A socket at the end of a clarinet's bell has a wall of only 2.2 mm, in a material that can split along its length. Something must hold it together.

- The land it sits on is 31.58 mm across and 9 mm long, with a lead-in 0.8 mm long. It ends at a shoulder where the body is 33.6 mm across. The socket is 20.3 mm deep, and the joint that closes against its mouth is 31.8 mm across there.
- A corked tenon pushes the socket outward all round, and the player rocks it when taking the instrument apart.
- The land shrinks in dry rooms, and the part must not come loose.
- It is handled with sweaty fingers and is in plain sight.
- 4,000 a year.

The job is a hoop that does not stretch, so I want metal all the way round with no seam. I turn it from nickel silver tube and silver-plate it against sweat.

The bore is 31.5 mm, 0.08 mm under the land. The softer socket takes most of that squeeze, so the ring itself is lightly stressed. Shellac on the land holds it when dry air shrinks what is underneath.

The wall is 0.85 mm at its thinnest. The length is 9 mm, the whole land, so that none of the 2.2 mm wall is left bare. The inner 11.3 mm of the socket has no ring, but its wall is at least 3.2 mm and it is away from the open end, where a split would start most easily. Outside, three narrow beads of 1.1 mm have two rounded bands between them. The edges lie at 33.2 mm. The one at the shoulder is just inside the 33.6 mm body beside it. The one at the mouth stands 0.7 mm proud of the 31.8 mm joint; the bead leaves it a blunt corner of about 128°, which must be rounded in polishing before the ring is plated. One form tool can cut the profile.

The part in CadQuery (millimetres):

```python
"""Bell ring."""

import cadquery as cq

BELL_RING = (31.5, 9)  # bore, length
FERRULE_WALL = 0.85
BEAD = 1.1
BEAD_R = 0.9
BAND_R = 2.5


def ferrule_profile(ring):
    """A bead at each edge and one in the middle, with two bands between them."""
    bore, length = ring
    r = bore / 2 + FERRULE_WALL
    middle = (length - BEAD) / 2
    return (
        cq.Workplane("XZ")
        .moveTo(r, 0)
        .radiusArc((r, BEAD), -BEAD_R)
        .radiusArc((r, middle), -BAND_R)
        .radiusArc((r, middle + BEAD), -BEAD_R)
        .radiusArc((r, length - BEAD), -BAND_R)
        .radiusArc((r, length), -BEAD_R)
        .lineTo(bore / 2, length)
        .lineTo(bore / 2, 0)
        .close()
    )


result = ferrule_profile(BELL_RING).revolve(360, (0, 0, 0), (0, 1, 0))
```
